The thin covers on our exoskeleton's leg drives have nothing for a screw to bite on. Design the small block that gives each fixing point its thread.

Datum: the screw's axis, where it leaves the base plate's flat top. An M3 screw comes up from below and reaches 5.3 mm above the plate. The cover is 1.8 mm ABS. Its inner face is 7.0 mm from the axis at plate level and leans 3° toward it going up. On the other side a circuit board's edge is 8 mm from the axis. A cable clamp may stand 8 mm to one side along the wall.

A helper may lift a whole 8 kg leg by its cover; count on two fixings, so 40 N each. The covers come off for service, so the thread must last. 160 a year, indoors.

The block has to become part of an ABS wall, so it is ABS too and can be cemented on. It is small, and 160 a year is easy work for a filament printer.

Its back follows the wall's 3° lean, which makes the glue line even. The bonded face is 12 × 14 mm, or 168 mm², so 40 N is only about 0.24 MPa. The 12 mm width leaves 2 mm to the nearest clamp. Toward the board the block ends 5 mm from the screw, 3 mm short of the board's edge.

A thread cut in printed ABS would wear with repeated service. The 4 mm hole takes a 5 mm long knurled insert, melted in from below. The hole is 7 mm deep, so the screw's tip at 5.3 mm does not bottom.

The upper inner corner is cut off at 45° by 5 mm, since nothing loads it there. The flat underside rests on the base plate and sets the cover's height.

The model, in FreeCAD:

```python
"""Cover boss."""

from math import radians, tan

import FreeCAD as App
import Part
from FreeCAD import Vector

MODULE_R = 59
BASE_T = 14
BASE_RIM = 10
COVER_WALL = 1.8
COVER_DRAFT = 3
COVER_SCREWS = [(x, y) for x in (-50, 50) for y in (-52, -250)]
BOSS_W, BOSS_H = 12, 14


def holes(part, points, d, z0, z1):
    """Round holes in the part, between two heights."""
    for x, y in points:
        part = part.cut(Part.makeCylinder(d / 2, z1 - z0, Vector(x, y, z0)))
    return part


def cover_side(z):
    """The cover's outer half width at a height."""
    return MODULE_R - (z - BASE_RIM) * tan(radians(COVER_DRAFT))


wall = lambda z: cover_side(BASE_T + z) - COVER_WALL - COVER_SCREWS[-1][0]
profile = [(-5, 0), (wall(0), 0), (wall(BOSS_H), BOSS_H), (0, BOSS_H), (-5, BOSS_H - 5), (-5, 0)]
outline = Part.makePolygon([Vector(x, -BOSS_W / 2, z) for x, z in profile])
boss = Part.Face(outline).extrude(Vector(0, BOSS_W, 0))
boss = holes(boss, [(0, 0)], 4, 0, 7)

result = boss
Part.show(result)
```
